Under a roller conveyor on a vehicle, two beams lie lengthwise on the deck and join a front and a rear cross tie; that makes 400 beams a year, for dry indoor use. Measured from the front end and the underside, the ties' faces are 564 mm apart and take M8 screws 15 and 45 mm up, and side brackets are fixed with M6 at 15 and 398 mm, 45 mm up, where welded parts call for some adjustment lengthwise. The deck supports only the first 476 mm; the rear tie brings up to 290 N down, 15 mm beyond the beam's end, and a hatch edge lies 18 mm inboard of the beam's centreline.

Adjustable brackets along the side point to slotted profile, where a slot nut can sit anywhere. I take the 30 by 60 mm section in 6063-T6 and stand it upright. It keeps 3 mm from the hatch, and its two cores fall at 15 and 45 mm, where the ties want their screws.

The depth also suits the overhang. The rear load acts 103 mm past the deck's edge and bends the beam with 290 × 0.103 = 30 N m about its stiff axis. At the end joint, 290 N × 15 mm pulls on the upper screw, 30 mm above the lower one, with about 145 N, little for M8.

The work is one saw cut at each end, square and 564 mm apart, and four M8 threads 20 mm deep in cores that already have the tapping size.

The model, in CadQuery:

```python
"""Riser beam. The origin is in its middle, z runs to the rear and y down: the front end is z = -282, and the underside y = 30."""

import cadquery as cq

SIDES = (-1, 1)
PROFILE, SLOT, SLOT_LIP, CORE = 30, 8.2, 2.2, 6.8  # 30 series profile, slot 8
END_THREAD = 20
PLATE_Y = (-232, 416)
RAIL_W = 42
WEB_Y = (PLATE_Y[0] + RAIL_W, PLATE_Y[1] - RAIL_W)
SPAN = WEB_Y[1] - WEB_Y[0]


def profile_beam(length):
    """Slotted profile, two cells of 30 along y."""
    top = PROFILE / 2
    half = [(SLOT / 2, top), (SLOT / 2, top - SLOT_LIP), (SLOT, top - SLOT_LIP), (SLOT, 10.2), (4, 6)]
    centres = [(0, k * PROFILE / 2) for k in SIDES]
    slot = cq.Workplane("XY").polyline(half[::-1] + [(-x, y) for x, y in half]).close().extrude(length / 2, both=True)
    slots = [(y, a) for _, y in centres for a in (90, -90)] + [(centres[-1][1], 0), (centres[0][1], 180)]

    body = cq.Workplane("XY").box(PROFILE, 2 * PROFILE, length).edges("|Z").fillet(2)
    for y, a in slots:
        body = body.cut(slot.rotate((0, 0, 0), (0, 0, 1), a).translate((0, y, 0)))
    cavity = (
        cq.Workplane("XY")
        .polyline([(4, -9), (8.5, -4.5), (12.6, -4.5), (12.6, 4.5), (8.5, 4.5), (4, 9),
                   (-4, 9), (-8.5, 4.5), (-12.6, 4.5), (-12.6, -4.5), (-8.5, -4.5), (-4, -9)])
        .close()
        .extrude(length / 2, both=True)
    )
    cores = cq.Workplane("XY").pushPoints(centres).circle(CORE / 2).extrude(length / 2, both=True)
    return body.cut(cavity).cut(cores)


beam = profile_beam(SPAN)
for end in (">Z", "<Z"):
    beam = (
        beam.faces(end)
        .workplane(origin=(0, 0, 0))
        .pushPoints([(0, k * PROFILE / 2) for k in SIDES])
        .hole(8, END_THREAD)
    )

result = beam
```
